This body joins a servo motor's two end shields and holds its stator. z runs rearward from the mounting face, y up.

- Steel stator: 175.09 diameter, z 41 to 101, 90 N m peak; three 5 mm pins at z 47, 95 and 104, 15° above +x.
- Front shield: joint z 12, 172 spigot to z 21, its O-ring groove z 15 to 17.8, M6 at (±83, ±53), 4 mm dowel (53, −83).
- Rear shield: joint z 147, 176 spigot from z 139, its O-ring groove z 141.5 to 144.3, M6 at (±56, 85) and (±85, −56), dowel (83, 53).
- Both shields: 190 across.
- Connector: 40 square on y 100, z 126; M4 on a 30.5 square; lead bush 24 × 13 at z 129, its rim 28 × 2 at z 126; M4 earth screw at x −3.6, z 117.7.
- M8 lifting eyes on y 95: x −53, z 22 and x 53, z 121.
- M12 mounting bolts at 45° on a 215 circle, 12 mm radius clear.
- Washing water, 100 °C; 3,000 a year.

The eyes and connector need local lugs and a pad, which an extrusion cannot give. At 3,000 a year a gravity die pays, so the body is cast in A356 and then bored and drilled.

The bore steps from 176 at the rear to 175 for the stator and 172 at the front. The stator therefore passes the rear seat freely and stops on a 1.5 mm shoulder at z 41. Its seat is 0.09 mm tight. Pins in three radial holes keep the stator in place once hot aluminium loosens that grip. Long chamfers lead the shields' spigots into both ends.

Four corner channels with 16 mm radii clear the mounting bolts and leave about 6.5 mm of wall over the rear seat. The top stays square at the lugs, under the lifting eyes. The pad is 5 mm high, with a round recess for the bush's rim and a slot for its body. The dowel holes are 4.3 mm, because the spigots do the centring.

CAD program (FreeCAD, mm):

```python
"""Stator housing."""

import math

import FreeCAD as App
import Part
from FreeCAD import Vector

FRAME = 190
HALF = FRAME / 2
FLANGE_T = 12
LEAD = 0.5  # chamfer of seats and spigots
DRAFT = 1
LUG_DRAFT = 3
HOUSING_END = 147  # seam to the rear shield
FLAT = 30  # half width of the flats
SIDE_ARC, BOTTOM_ARC = 350, 300
CHANNEL, CHANNEL_R, CORNER_R = 62, 16, 6  # corner channels that clear the mounting bolts
FRONT_LUG_END, REAR_LUG = 32, (111, 131)
TOP_FACET = (52, 1.5)  # between the lugs the top falls toward its corners: from where, and how far
EYE_X, EYE_Z = 53, (22, 121)
PAD, PAD_H, PAD_Z, PAD_CORNER = 40, 5, 126, 2
LEAD_SLOT, LEAD_SLOT_Z = (24, 13), 3  # under the power connector, behind the pad's middle
BUSH_RIM = 28
BUSH_RIM_T = 2
EARTH, EARTH_D, EARTH_Y = (-3.6, PAD_Z - 8.3), 4, HALF + PAD_H - BUSH_RIM_T  # earth screw, on the bare floor beside the slot
FRONT_SEAT, REAR_SEAT, REAR_SEAT_Z = 172, 176, 103  # bores for the spigots
FRONT_SCREW = (83, 53)
FRONT_SCREWS = [(i * FRONT_SCREW[0], j * FRONT_SCREW[1]) for i in (-1, 1) for j in (-1, 1)]
CORNER_SCREW = (56, 85)
REAR_SCREWS = [(i * x, y) for x, y in (CORNER_SCREW, (CORNER_SCREW[1], -CORNER_SCREW[0])) for i in (-1, 1)]
DOWEL_D = 4
DOWEL_HOLE = 7
DOWEL_PLAY = 0.3  # in the housing: a dowel only clocks its shield, and leaves the centring to the spigot
FRONT_DOWEL, REAR_DOWEL = (53, -83), (83, 53)
PITCH = {2.5: 0.45, 3: 0.5, 4: 0.7, 5: 0.8, 6: 1, 8: 1.25, 12: 1.75}
FRONT_TAP, REAR_TAP, EYE_TAP, PAD_TAP = (6, 16.5, 19), (6, 12, 14.5), (8, 15, 17.5), (4, 8.5, 10)
SLOTS = 12
CORE_Z = 41
CORE_L = 60
CORE_END = CORE_Z + CORE_L
WEDGE = 180 / SLOTS
STATOR_D = 175
PIN_D, PIN_L, PIN_R = 5, 12, STATOR_D / 2 - 2.4  # pins through the housing's wall
STOP_PLAY = 0.5  # lets the last pin pass behind the tallest stack
PINS = [(PIN_R, CORE_Z + 6), (PIN_R, CORE_END - 6), (PIN_R - 2.5, CORE_END + STOP_PLAY + PIN_D / 2)]  # two clock the stator and carry its torque; the third is its rear stop
TEETH = [WEDGE + 2 * WEDGE * k for k in range(SLOTS)]
K5 = 0.01
POWER_PITCH = 30.5


def tan(degrees):
    return math.tan(math.radians(degrees))


def polar(r, degrees):
    return r * math.cos(math.radians(degrees)), r * math.sin(math.radians(degrees))


def square(pitch):
    return [(i * pitch / 2, j * pitch / 2) for i in (-1, 1) for j in (-1, 1)]


def arc_fall(radius, start, end):
    """How far a flat arc falls between two distances from its crown."""
    return math.sqrt(radius**2 - start**2) - math.sqrt(radius**2 - end**2)


def radius_arc(start, end, radius):
    """A flat arc in XY that bulges to the left of its way."""
    chord = end - start
    sagitta = radius - math.sqrt(radius**2 - (chord.Length / 2) ** 2)
    left = Vector(-chord.y, chord.x, 0).normalize()
    return Part.Arc(start, (start + end) * 0.5 + left * sagitta, end).toShape()


def figure(points):
    """A closed figure through points in space."""
    return Part.Face(Part.makePolygon(points + points[:1]))


def turned(*points):
    """Half a section (radius, z), revolved about z."""
    return figure([Vector(r, 0, z) for r, z in points]).revolve(Vector(0, 0, 0), Vector(0, 0, 1), 360)


def tapped(tap, point=140):
    """What drill and tap take out below z = 0."""
    d, thread, drilled = tap
    core = (d - PITCH[d]) / 2
    return turned((0, 0), (d / 2, 0), (d / 2, -thread), (core, -thread), (core, -drilled), (0, -drilled - core * tan(90 - point / 2)))


def on_front(z, points):
    """Places on a face that looks toward the shaft end."""
    return [App.Placement(Vector(x, y, z), App.Rotation(Vector(1, 0, 0), 180)) for x, y in points]


def on_rear(z, points):
    return [App.Placement(Vector(x, y, z), App.Rotation()) for x, y in points]


def on_top(y, points):
    return [App.Placement(Vector(x, y, z), App.Rotation(Vector(1, 0, 0), -90)) for x, z in points]


EYES = [(-EYE_X, EYE_Z[0]), (EYE_X, EYE_Z[1])]
POWER_SCREWS = [(x, PAD_Z + z) for x, z in square(POWER_PITCH)]
CHANNEL_FOOT = CHANNEL + (HALF - CHANNEL) * tan(DRAFT)
FLAT_EDGE = HALF - FLAT * tan(DRAFT)


def edges_at(solid, places):
    """The upright edges at (x, y), on both sides of the middle."""
    return [e for e in solid.Edges
            if any(abs(abs(e.CenterOfMass.x) - x) < 0.01 and abs(e.CenterOfMass.y - y) < 0.01 for x, y in places)]


def body_length(start, end, fall=0):
    """A length of the body. fall: of the top's facets."""
    side = FLAT_EDGE - arc_fall(SIDE_ARC, FLAT, CHANNEL)
    low = HALF - arc_fall(BOTTOM_ARC, FLAT, CHANNEL)
    heel = (CHANNEL + (HALF - low) * tan(DRAFT), -low)
    corner = (CHANNEL + fall * tan(DRAFT), HALF - fall)
    top = ([(TOP_FACET[0], HALF)] if fall else []) + [corner, (CHANNEL_FOOT, CHANNEL), (side, CHANNEL)]

    def line(*points):
        return [Part.LineSegment(Vector(*a, 0), Vector(*b, 0)).toShape() for a, b in zip(points, points[1:])]

    right = line(*top)
    right.append(radius_arc(Vector(side, CHANNEL, 0), Vector(FLAT_EDGE, FLAT, 0), SIDE_ARC))
    right += line((FLAT_EDGE, FLAT), (HALF, 0), (FLAT_EDGE, -FLAT))
    right.append(radius_arc(Vector(FLAT_EDGE, -FLAT, 0), Vector(side, -CHANNEL, 0), SIDE_ARC))
    right += line((side, -CHANNEL), (CHANNEL_FOOT, -CHANNEL), heel)
    right.append(radius_arc(Vector(*heel, 0), Vector(FLAT, -HALF, 0), BOTTOM_ARC))
    left = [e.mirror(Vector(0, 0, 0), Vector(1, 0, 0)) for e in reversed(right)]
    crown = top[0][0]
    outline = Part.Wire(right + line((FLAT, -HALF), (-FLAT, -HALF)) + left + line((-crown, top[0][1]), (crown, top[0][1])))

    solid = Part.Face(outline).extrude(Vector(0, 0, end - start))
    solid = solid.makeFillet(CHANNEL_R, edges_at(solid, [(CHANNEL_FOOT, CHANNEL), (CHANNEL_FOOT, -CHANNEL)]))
    solid = solid.makeFillet(CORNER_R, edges_at(solid, [(side, CHANNEL), (side, -CHANNEL), corner, heel]))
    return solid.translated(Vector(0, 0, start))


def pad_outline(y, size, radius):
    """The connector pad's rounded square at a height y."""
    arcs = []
    for k in range(4):
        cx, cz = polar((size / 2 - radius) * math.sqrt(2), 45 + 90 * k)
        arcs.append([Vector(cx + u, y, PAD_Z + cz + v) for u, v in (polar(radius, 90 * k + a) for a in (0, 45, 90))])
    edges = []
    for k in range(4):
        edges.append(Part.Arc(*arcs[k]).toShape())
        edges.append(Part.LineSegment(arcs[k][2], arcs[(k + 1) % 4][0]).toShape())
    return Part.Wire(edges)


def housing_body(start, end):
    """The housing's outside as the die gives it, with lugs and connector pad."""
    root = HALF - 2 * CORNER_R
    lean = (HALF - root) * tan(LUG_DRAFT)
    # at the lugs the upper and lower corners are square
    lug_outline = [(CHANNEL, HALF), (CHANNEL_FOOT, CHANNEL), (CHANNEL_FOOT, -CHANNEL), (CHANNEL, -HALF)]
    lug_outline += [(-x, y) for x, y in reversed(lug_outline)]
    lug_stock = figure([Vector(x, y, start) for x, y in lug_outline]).extrude(Vector(0, 0, end - start))
    lugs = []
    for way, (a, b) in ((1, (start - 2 * lean, FRONT_LUG_END)), (1, REAR_LUG), (-1, REAR_LUG)):
        profile = [(way * root, a - lean), (way * HALF, a), (way * HALF, b), (way * root, b + lean)]
        lug = figure([Vector(-HALF, y, z) for y, z in profile]).extrude(Vector(FRAME, 0, 0))
        lugs.append(lug.common(lug_stock))

    front = body_length(start, EYE_Z[1], fall=TOP_FACET[1])
    rear = body_length(EYE_Z[1], end)
    spread = PAD_H * tan(LUG_DRAFT)
    pad = Part.makeLoft([pad_outline(HALF, PAD + 2 * spread, PAD_CORNER),
                         pad_outline(HALF + PAD_H, PAD, PAD_CORNER - spread)], True, True)
    body = front.fuse(rear).removeSplitter()
    for lug in lugs:
        body = body.fuse(lug).removeSplitter()
    return body.fuse(pad).removeSplitter()


def housing_bore():
    """(radius, z) from the rear: spigot seat, stator seat, shoulder, front seat; long lead-ins for the O-rings."""
    rear, stator, front = REAR_SEAT / 2, STATOR_D / 2, FRONT_SEAT / 2
    return [(rear + LEAD, HOUSING_END), (rear, HOUSING_END - 3 * LEAD), (rear, REAR_SEAT_Z + 3 * LEAD), (stator, REAR_SEAT_Z), (stator, CORE_Z),
            (front, CORE_Z), (front, FLANGE_T + 3 * LEAD), (front + LEAD, FLANGE_T)]


def lead_slot():
    """The slot for the leads, from the pad's face into the bore."""
    length, width = LEAD_SLOT
    r, c = width / 2, (length - width) / 2
    y, z = HALF + PAD_H, PAD_Z + LEAD_SLOT_Z
    outline = Part.Wire([
        Part.LineSegment(Vector(-c, y, z - r), Vector(c, y, z - r)).toShape(),
        Part.Arc(Vector(c, y, z - r), Vector(c + r, y, z), Vector(c, y, z + r)).toShape(),
        Part.LineSegment(Vector(c, y, z + r), Vector(-c, y, z + r)).toShape(),
        Part.Arc(Vector(-c, y, z + r), Vector(-c - r, y, z), Vector(-c, y, z - r)).toShape(),
    ])
    return Part.Face(outline).extrude(Vector(0, -PAD / 2, 0))


housing = housing_body(FLANGE_T, HOUSING_END)
housing = housing.cut(turned((0, HOUSING_END), *housing_bore(), (0, FLANGE_T)))
housing = housing.cut(Part.makeCylinder(BUSH_RIM / 2, BUSH_RIM_T, Vector(0, HALF + PAD_H, PAD_Z), Vector(0, -1, 0)))
housing = housing.cut(lead_slot())
housing = housing.cut(Part.makeCylinder(EARTH_D / 2, PAD / 2, Vector(EARTH[0], EARTH_Y, EARTH[1]), Vector(0, -1, 0)))
for r, z in PINS:
    housing = housing.cut(Part.makeCylinder(PIN_D / 2 - K5, 2 * PIN_L, Vector(*polar(r, TEETH[0]), z), Vector(*polar(1, TEETH[0]), 0)))
for places, tap in ((on_front(FLANGE_T, FRONT_SCREWS), FRONT_TAP), (on_rear(HOUSING_END, REAR_SCREWS), REAR_TAP),
                    (on_top(HALF, EYES), EYE_TAP), (on_top(HALF + PAD_H, POWER_SCREWS), PAD_TAP)):
    hole = tapped(tap)
    for place in places:
        housing = housing.cut(hole.transformed(place.toMatrix()))
dowel_hole = Part.makeCylinder((DOWEL_D + DOWEL_PLAY) / 2, DOWEL_HOLE, Vector(0, 0, -DOWEL_HOLE))
for place in on_front(FLANGE_T, [FRONT_DOWEL]) + on_rear(HOUSING_END, [REAR_DOWEL]):
    housing = housing.cut(dowel_hole.transformed(place.toMatrix()))

result = housing
Part.show(result)
```
